A spacer is needed between a drone's aluminium top plate and its nylon guard, four per craft and 1,200 a year. The distance from the seat in the guard to the plate's underside is 20 mm. At the top, an M2 x 6 screw comes through 2 mm of plate. At the bottom, an M2 x 8 screw comes up through 4 mm of guard and a 2.4 mm hole.

Each screw pulls with up to 150 N, and the guard's PA12 should see no more than about 15 MPa. The seat is a recess 5.4 mm across and 2 mm deep. From 2 to 8.4 mm above the seat, a rubber grommet on a floating circuit board comes within 2.6 mm of the spacer's axis and must not rub. Weight matters.

Both screws enter by 4 mm, so a round bar tapped M2 at each end does the job. It is turned from 6061-T6, which is light and threads well.

The shank is 3.5 mm, which leaves 0.75 mm of wall round the thread and 0.8 mm of air to the grommet. That end alone would press on about 3 mm² of nylon, 50 MPa at 150 N. A foot 5 mm across brings it to 12 mm², or 12 MPa. The foot is only 1 mm high, so it stays down in the recess, below the grommet.

Threads run 5.5 mm deep in 6.5 mm holes, so neither screw bottoms, and about 6 mm of solid metal is left between them. Both ends have a 0.2 mm chamfer.

CAD program (CadQuery, mm):

```python
"""Post."""

from math import radians, tan
import cadquery as cq

M2 = 2
M2_CORE = 1.6
POST_D = 3.5
POST_L = 20
POST_CHAMFER = 0.2
POST_THREAD, POST_DRILLED, DRILL_POINT = 5.5, 6.5, 118
POST_FOOT_D, POST_FOOT_H = 5, 1  # sunk in the guard, it spreads the screw's 150 N to 12 MPa

post = (
    cq.Workplane("XY")
    .circle(POST_FOOT_D / 2)
    .extrude(POST_FOOT_H)
    .union(cq.Workplane("XY").circle(POST_D / 2).extrude(POST_L))
    .faces("<Z or >Z")
    .edges()
    .chamfer(POST_CHAMFER)
)

tapped = (
    cq.Workplane("XZ")
    .polyline(
        [
            (0, 0),
            (M2 / 2, 0),
            (M2 / 2, POST_THREAD),
            (M2_CORE / 2, POST_THREAD),
            (M2_CORE / 2, POST_DRILLED),
            (0, POST_DRILLED + M2_CORE / 2 / tan(radians(DRILL_POINT / 2))),
        ]
    )
    .close()
    .revolve(360, (0, 0, 0), (0, 1, 0))
)

# tapped M2 from both ends
post = post.cut(tapped).cut(tapped.rotate((0, 0, POST_L / 2), (1, 0, POST_L / 2), 180))

result = post
```
